A bench vise has a small anvil behind its jaws, for straightening steel with hammers of up to 1 kg. It lies on a flat milled seat in the forged C45 body, 88 mm wide and 60 mm long, with a 2 mm high shoulder across the front end and the other three sides open. Under the seat is 6.75 mm of steel over a tunnel 55 mm wide. Users need a flat face of at least 50 x 75 mm that does not dent, and the part must never work loose. Production is 5,000 a year.

The face must be hard, yet the part has to become one with the body. Wear plate of 450 HB does both: it is bought already hardened and can be welded with preheat, so there is no heat treatment to pay for.

The piece is laser cut to 60 x 87 mm, which nearly fills the seat and beats the required face on both sides. Cut from 10 mm plate and 9.8 mm thick when ground, it brings the metal over the tunnel to about 16.5 mm.

Its front edge stays square and butts against the shoulder, which places it. The lower edges of the sides and rear are bevelled 4 mm. With the seat they form a groove that is filled with weld and dressed flush, keeping the seam away from the working face. Grinding on the vise then takes 0.2 mm off the top and removes any tilt from welding.

The model, in FreeCAD:

```python
"""Anvil."""

import FreeCAD as App
import Part
from FreeCAD import Vector

GRIND = 0.2
ANVIL_L = 60
ANVIL_W = 87
ANVIL_PLATE = 10
ANVIL_BEVEL = 4


def anvil_outline():
    block = Part.makeBox(
        ANVIL_L, ANVIL_W, ANVIL_PLATE, Vector(-ANVIL_L / 2, -ANVIL_W / 2, 0)
    )
    corners = [e for e in block.Edges if e.BoundBox.ZLength > 1]
    return block.makeFillet(1, corners)


plate = Part.makeBox(
    ANVIL_L, ANVIL_W, ANVIL_PLATE - GRIND, Vector(-ANVIL_L / 2, -ANVIL_W / 2, 0)
)
# bottom edges, all but the one at -X
bevel_edges = [
    e
    for e in plate.Edges
    if e.BoundBox.ZMax < 0.01 and e.CenterOfMass.x > -ANVIL_L / 2 + 0.01
]
anvil = plate.makeChamfer(ANVIL_BEVEL, bevel_edges).common(anvil_outline())

result = anvil
Part.show(result)
```
